A brake motor sticks out level from the wall of a machine stand in a wet foundry cell. It needs a cover against spray and knocks. Distances run from the wall's outer face and from the motor's axis.

- The motor is 138 mm across and ends 294 mm from the wall.
- Its terminal box reaches 112 mm to the right of the axis and 47 mm above and below it, between 62 and 156 mm from the wall.
- A 3 mm rim on the wall and a 5 mm end plate, its inner face 300 mm from the wall, will take the cover's outline.
- A clamping lug with its screw stands at the lower right, from 91 mm outward. It projects 40 mm from the wall and rises to 57 mm below the axis.
- The motor is fan-cooled, and its lead leaves downward.
- 40 a year.

Forty a year doesn't pay for a drawing tool, so I cut one flat from 2 mm DC01 and fold it to a U in a press brake. The upper corners get an 18 mm radius. The underside stays open: cooling air gets in, the lead gets out, and spray from above runs off.

The U is 238 mm wide and 169 high. I set its middle 4 mm toward the terminal box, which leaves 9 mm beside the box and 14 mm above the motor. Its length is 297 mm, from the rim to the end plate, and the motor's end keeps 6 mm.

The right side would land on the lug. A notch 45 mm long and 28 high at the wall end passes over it, with 1 mm above the screw. The left side has the same notch.

The part in CadQuery (millimetres):

```python
"""Motor cover. Open below, for cooling air; notched to pass the lug.

Seen from outside, x runs to the right from the cover's middle, 4 right of the motor's axis;
y runs up from its lower edge, 84 below the axis; z runs outward from the rim, 3 off the wall.
"""

import cadquery as cq

SHEET = 2
HOOD_W = 238
HOOD_H = 169
HOOD_L = 302
HOOD_R = 18
HOOD_NOTCH = (45, 28)
HOOD_END_T = 5


def hood_outline(grow):
    """The motor cover seen from the front: round at its upper corners."""
    height = HOOD_H + grow
    return (
        cq.Sketch()
        .push([(0, height / 2)])
        .rect(HOOD_W + 2 * grow, height)
        .reset()
        .vertices(">Y")
        .fillet(HOOD_R + grow)
    )


inside = cq.Workplane("XY").placeSketch(hood_outline(-SHEET)).extrude(HOOD_L)
notch = cq.Workplane("XY").rect(HOOD_W, 2 * HOOD_NOTCH[1]).extrude(HOOD_NOTCH[0])

result = (
    cq.Workplane("XY")
    .placeSketch(hood_outline(0))
    .extrude(HOOD_L - HOOD_END_T)
    .cut(inside)
    .cut(notch)
)
```
